- Sits between the two ball bearings of a skateboard wheel and passes the axle nut's clamping force from one inner ring to the other.
- Axle through it: 7.94 mm.
- Inner rings: 8 mm bore, 12.5 mm across their faces, to be held 10 mm apart.
- The wheel's hub turns round it, with a bore of 19.2 mm. The hub's own bearing shoulders are 9.8 mm apart and must never take the clamp.
- Clamp: about 3 kN, from 5 Nm on a 5/16-24 nut.
- Does not turn on the axle. Some water gets in.
- 80,000 a year.

Length is what matters here: 10 mm against shoulders 9.8 mm apart, so only 0.2 mm keeps the clamp off the balls. I turn the spacer from 6061-T6 bar, since facing and parting hold the length and leave square ends. Aluminium also stands up to the damp without plating.

The bore is 8.2 mm, a free slip over the axle. The outside is 11.1 mm, inside the inner ring's 12.5 mm face, so the spacer touches nothing that turns.

A 0.2 mm chamfer on each outer edge removes the burr and leaves an end face of about 37 mm². Under 3 kN that is 81 MPa, far below the alloy's yield, so repeated tightening will not shorten it.

The model, in FreeCAD:

```python
"""Spacer."""

import FreeCAD as App
import Part
from FreeCAD import Vector

SPACER_L = 10
SPACER_D = 11.1
SPACER_EDGE = 0.2
SLIP_BORE = 8.2

body = Part.makeCylinder(SPACER_D / 2, SPACER_L)
rims = [e for e in body.Edges if isinstance(e.Curve, Part.Circle)]
body = body.makeChamfer(SPACER_EDGE, rims)

bore = Part.makeCylinder(SLIP_BORE / 2, SPACER_L + 2, Vector(0, 0, -1))
spacer = body.cut(bore)

result = spacer
Part.show(result)
```
